- The turning shaft of a robot's wrist, with the gripper on its front end.
- Datum: the gripper's mounting face; distances run back from it.
- Gripper: four M6 screws at ±28 by ±16 mm, reaching 7 mm into the spindle.
- Two ball bearings, 50 × 72 × 12 mm, at 10 to 22 and 42 to 54 mm. The fixed housing's front face is at 10 mm.
- A gear with a 50 mm bore and a 6 × 4 mm key fills 54 to 100 mm. Its rear 6 mm is recessed to 66 mm.
- Inside: a 32 mm motor reaches back to 72 mm with fourteen wires beside it (the slip ring's ten and the motor's own four), and a slip ring's 30 mm rotor enters from the rear as far as 94 mm and must turn along. It has a 3.2 mm slot in its end for a pin.
- Behind: a fixed plate, its face at 103 mm.
- Loads: 65 N m of torque; 720 N sideways, 290 mm ahead of the face; 1,100 N pulling forward when a load hangs from the gripper.
- 40 a year.

A motor and its wires have to pass through the middle, so the shaft is a tube with a 41 mm bore, which leaves 4.5 mm beside the motor. Inside a 50 mm bearing that is a thin wall, which I make of 42CrMo4. At the front bearing, 720 N × 0.306 m gives 220 N m and 33 MPa.

All diameters are turned. The bearing seats are 50 mm; the gear's seat behind them is 49.92 mm, so the bearings slide over it and press only on the 50 mm length. A 56 mm shoulder stops the front bearing and holds the 78 mm flange 2 mm clear of the housing. The flange is 8 mm thick, so the gripper's screws don't come through.

A circlip in a groove within the gear's recess holds gear and bearings together, and takes the forward pull. The keyseat is shallow, for a low key, and leaves 2.1 mm of wall. A small cross hole takes the pin that turns the rotor.

The model, in FreeCAD:

```python
"""Roll spindle.

z points forward: the gripper's mounting face is at z = 160 and the rear end at z = 58, so a distance back from the face is 160 - z.
The sizes named _Y are counted the other way, as -z.
"""

import FreeCAD as App
import Part
from FreeCAD import Vector

X, Z = Vector(1, 0, 0), Vector(0, 0, 1)
BULKHEAD_Y = (-104, -89)
NECK_Y = -150
ROLL_KEY = (68, 88)
ROTOR_PIN_Z = 61
PALM_Y = (-283.5, -267.5, -188, -160)


def grid(us, vs):
    return [(u, v) for u in us for v in vs]


def oblong(a, b, r):
    """A slot's outline: two ends of radius r about a and b."""
    on = (b - a).normalize() * r
    side = X.cross(on)
    edges = [
        Part.Arc(a + side, a - on, a - side),
        Part.LineSegment(a - side, b - side),
        Part.Arc(b - side, b + on, b + side),
        Part.LineSegment(b + side, a + side),
    ]
    return Part.Face(Part.Wire([e.toShape() for e in edges]))


def turned(*corners):
    """Revolves a section of corners (diameter, z) or (diameter, z, chamfer) about z."""
    spots, section = [Vector(c[0] / 2, 0, c[1]) for c in corners], []
    for k, corner in enumerate(corners):
        if len(corner) > 2:
            for n in (spots[k - 1], spots[(k + 1) % len(spots)]):
                section.append(spots[k] + (n - spots[k]).normalize() * corner[2])
        else:
            section.append(spots[k])
    face = Part.Face(Part.makePolygon(section + section[:1]))
    return face.revolve(Vector(0, 0, 0), Z, 360)


PALM_BLOCK_SCREWS = grid((-28, 28), (-16, 16))  # M6


def roll_key(x):
    return oblong(Vector(x, 0, ROLL_KEY[0] + 3), Vector(x, 0, ROLL_KEY[1] - 3), 3)


gear_seat, bearing_seat = 49.92, 2 - BULKHEAD_Y[0]  # the bearings slide over the gear's seat
groove = [(gear_seat, 63.85), (47, 63.85), (47, 66), (gear_seat, 66)]  # DIN 471 circlip 50
spindle = turned((41, 58, 0.5), (gear_seat, 58, 0.5), *groove, (gear_seat, bearing_seat - 1), (50, bearing_seat),
                 (50, -NECK_Y), (56, -NECK_Y), (56, 2 - NECK_Y), (78, 2 - NECK_Y, 0.5),
                 (78, -PALM_Y[3], 0.5), (41, -PALM_Y[3], 0.5))
spindle = spindle.cut(roll_key(22.6).extrude(X * (26 - 22.6)))  # DIN 6885 low key 6 x 4
spindle = spindle.cut(Part.makeCylinder(2.98 / 2, 6, Vector(-26, 0, ROTOR_PIN_Z), X))
for x, y in PALM_BLOCK_SCREWS:
    spindle = spindle.cut(Part.makeCylinder(6 / 2, 8, Vector(x, y, -PALM_Y[3]), -Z))

result = spindle
Part.show(result)
```
